Behind the dust bin of a robot vacuum, filtered air has to get from the bin's rear face down into the blower, and a child's finger of 5.6 mm must not reach the fan when the bin is out. With y forward of the drive axle and z above the floor, the bin's face lies at y = −90 at z = 67 and leans forward by 1° toward its foot, with an opening 110 by 31 mm centred at z = 45.5; the blower's axis is at y = −126.5, its top at z = 51 and its inlet 28 wide, and two posts at x = ±40 beside it end at z = 53.1. Foam gaskets 3 mm thick seal both ends, chassis props stand at y = −94.2 up to z = 45.5, the body leaves a gap 122 wide up to z = 67.5, suction reaches 1,300 Pa, and 60,000 are needed a year.

Air turns from a wide, flat opening down into a round one. ABS injection moulding forms that in one piece: a slide from the front cores the passage, and the main core forms the grille.

The front is a flange 120 by 40 mm. It leans by 1° like the bin's face and stays 2 mm from it, which squeezes the 3 mm gasket. The gasket's push goes through the flange's back to the chassis props. They stand up to 0.4 mm behind it and take the push once the flange has given by that much; the gasket is then still squeezed by over 0.5 mm.

Air gathers in front of the flange and enters a passage about 53 mm wide and 8.7 mm high at its mouth, which narrows toward the blower. Over the inlet six slots, 3.6 mm wide with 1.2 mm bars, stop the finger. Together they open about 470 mm², more than the passage just ahead of them, so the grille isn't the narrowest place.

Two ears, 2 mm thick, rest on the posts at z = 53.1. That leaves 2.1 mm for the blower's gasket, and two screws hold the whole stack.

The part in build123d (millimetres):

```python
"""Duct."""

import math
from build123d import *

R, TOP = 165, 76
THIN = 2
DRAFT = 1
ROOT = THIN / 2  # radius of the inner mouldings' inside corners
SIDES = (1, -1)  # right, left
CLEAR = 3.2
BIN_Y = (-90, -15)
BIN_RIM = 67
FILTER = (106, 27, 10)
FILTER_ROOM = (FILTER[0] + 4, FILTER[1] + 4)  # the opening in the bin's face, 2 wider all round than the filter in it
OUTLET_W = 54
OUTLET_Z = (55, 63)
GASKET_GAP = 2.1
FAN_Y = -126.5
FAN_Z = (27, 51)
FAN_INLET = 28
FAN_EAR_X = 40
DUCT_MOUTH, DUCT_UNDER = BIN_Y[0] + 0.1 - GASKET_GAP, FAN_Z[1] + GASKET_GAP
FLANGE_W = FILTER_ROOM[0] + 10
FLANGE_Z = (26.7, 66.7)
FAN_SLOT, FAN_BAR = 3.6, 1.2  # the grille over the impeller stops a child's finger of 5.6


def rect(x0, x1, y0, y1, r=0):
    with BuildSketch() as s:
        with Locations(((x0 + x1) / 2, (y0 + y1) / 2)):
            RectangleRounded(abs(x1 - x0), abs(y1 - y0), r) if r else Rectangle(abs(x1 - x0), abs(y1 - y0))
    return s.sketch


def oblong(w, h, r=0, at=(0, 0)):
    return rect(at[0] - w / 2, at[0] + w / 2, at[1] - h / 2, at[1] + h / 2, r)


def disc(d, *centres):
    with BuildSketch() as s:
        with Locations(*(centres or [(0, 0)])):
            Circle(d / 2)
    return s.sketch


def poly(*corners):
    area = sum(a[0] * b[1] - a[1] * b[0] for a, b in zip(corners, corners[1:] + corners[:1]))
    with BuildSketch() as s:
        Polygon(*(corners if area > 0 else corners[::-1]), align=None)
    return s.sketch


def polar(r, angle, centre=(0, 0)):
    return centre[0] + r * math.cos(math.radians(angle)), centre[1] + r * math.sin(math.radians(angle))


def belt(a, ra, b, rb):
    """Two circles and the tangents between them."""
    way = math.degrees(math.atan2(b[1] - a[1], b[0] - a[0]))
    spread = math.degrees(math.acos((ra - rb) / math.dist(a, b)))
    with BuildSketch() as s:
        with BuildLine():
            back = ThreePointArc(polar(ra, way + spread, a), polar(ra, way + 180, a), polar(ra, way - spread, a))
            front = ThreePointArc(polar(rb, way - spread, b), polar(rb, way, b), polar(rb, way + spread, b))
            Line(back @ 1, front @ 0)
            Line(front @ 1, back @ 0)
        make_face()
    return s.sketch


def both(*points):
    """Each point on the right and on the left."""
    return [(s * p[0], *p[1:]) for p in points for s in SIDES]


def pad(outline, z0, z1, draft=0, mode=Mode.ADD, plane=Plane.XY, r=0):
    """Extrudes a sketch from z0 to z1; with draft it narrows toward z1, and r rounds the edges there."""
    way = (0, 0, abs(z1 - z0))
    solids = [Solid.extrude_taper(f, way, draft) if draft else Solid.extrude(f, way) for f in outline.faces()]
    if r:
        solids = [solid.fillet(r, solid.faces().sort_by(Axis.Z)[-1].edges()) for solid in solids]
    add([plane.offset(z0).location * (solid if z1 > z0 else solid.mirror(Plane.XY)) for solid in solids], mode=mode)


def pocket(outline, z0, z1, draft=0, plane=Plane.XY, r=0):
    pad(outline, z0, z1, draft, Mode.SUBTRACT, plane, r)


def keep(outline, z0, z1, draft=0, plane=Plane.XY):
    pad(outline, z0, z1, draft, Mode.INTERSECT, plane)


def inside_corners(part, longer=0):
    """The edges, over a given length, along which two faces meet in a sharp inside corner."""
    sides = {}
    for face in part.faces():
        for edge in face.edges().filter_by(lambda e: e.length > longer):
            sides.setdefault(edge, []).append(face.normal_at(edge @ 0.5))
    return ShapeList(edge for edge, (a, *other) in sides.items() for b in other if a.get_angle(b) > 30 and part.is_inside(edge @ 0.5 + (a - b) * 0.05))


SIDE_VIEW, FRONT_VIEW = Plane.YZ, Plane.XZ  # sketches in (y, z), extruded along +x; in (x, z), extruded along -y


def duct_plan(t=0):
    r, half, front = FAN_INLET / 2 + 5 - t, OUTLET_W / 2 + 1.8 - t, DUCT_MOUTH - 1 + 1.5 * t
    return disc(2 * r, (0, FAN_Y)) + poly((-half, front), polar(r, 195, (0, FAN_Y)), polar(r, -15, (0, FAN_Y)), (half, front))


def duct_passage():
    low, high = OUTLET_Z
    with BuildPart() as passage:
        pad(duct_plan(THIN), low - 1, high + 2)
        keep(poly((DUCT_MOUTH + 2, low - 0.1), (FAN_Y - 20, low + 0.5), (FAN_Y - 20, high), (DUCT_MOUTH + 2, high + 0.6)), -R, R, plane=SIDE_VIEW)
        fillet([e for e in passage.edges() if (e @ 0.5).Y < DUCT_MOUTH and abs((e % 0.5).Z) < 0.5], ROOT)  # along floor and roof
    return passage.part


def on_flange(z):
    """(y, z) on the face of the duct's flange, which leans with the bin's rear wall."""
    return DUCT_MOUTH + (BIN_RIM - z) * math.tan(math.radians(DRAFT)), z


(low, high), back, half = FLANGE_Z, on_flange(DUCT_UNDER)[0] - THIN - 0.3, FLANGE_W / 2
edge = [(half - 0.3, low), (half, DUCT_UNDER), (half - 0.15, high)]
slots = Sketch() + [oblong(FAN_SLOT, FAN_INLET, at=((k - 2.5) * (FAN_SLOT + FAN_BAR), FAN_Y)) for k in range(6)]
with BuildPart() as duct:
    pad(poly(on_flange(low), on_flange(high), (back + 0.15, high), (back, DUCT_UNDER), (back + 0.3, low)), -half, half, plane=SIDE_VIEW)
    keep(poly(*edge, *[(-x, z) for x, z in edge[::-1]]), 0, R, plane=FRONT_VIEW)
    pad(duct_plan(), DUCT_UNDER, OUTLET_Z[1] + 2.4, DRAFT)
    fillet(inside_corners(duct.part, OUTLET_W), ROOT)  # over and under the passage, at the flange
    pad(belt((-FAN_EAR_X, FAN_Y), 6, (FAN_EAR_X, FAN_Y), 6), DUCT_UNDER, DUCT_UNDER + THIN)
    add(duct_passage(), mode=Mode.SUBTRACT)
    pocket(slots & disc(FAN_INLET, (0, FAN_Y)), FAN_Z[1], OUTLET_Z[0] + 1)
    pocket(disc(CLEAR, *both((FAN_EAR_X, FAN_Y))), FAN_Z[1], TOP)

result = duct.part
```
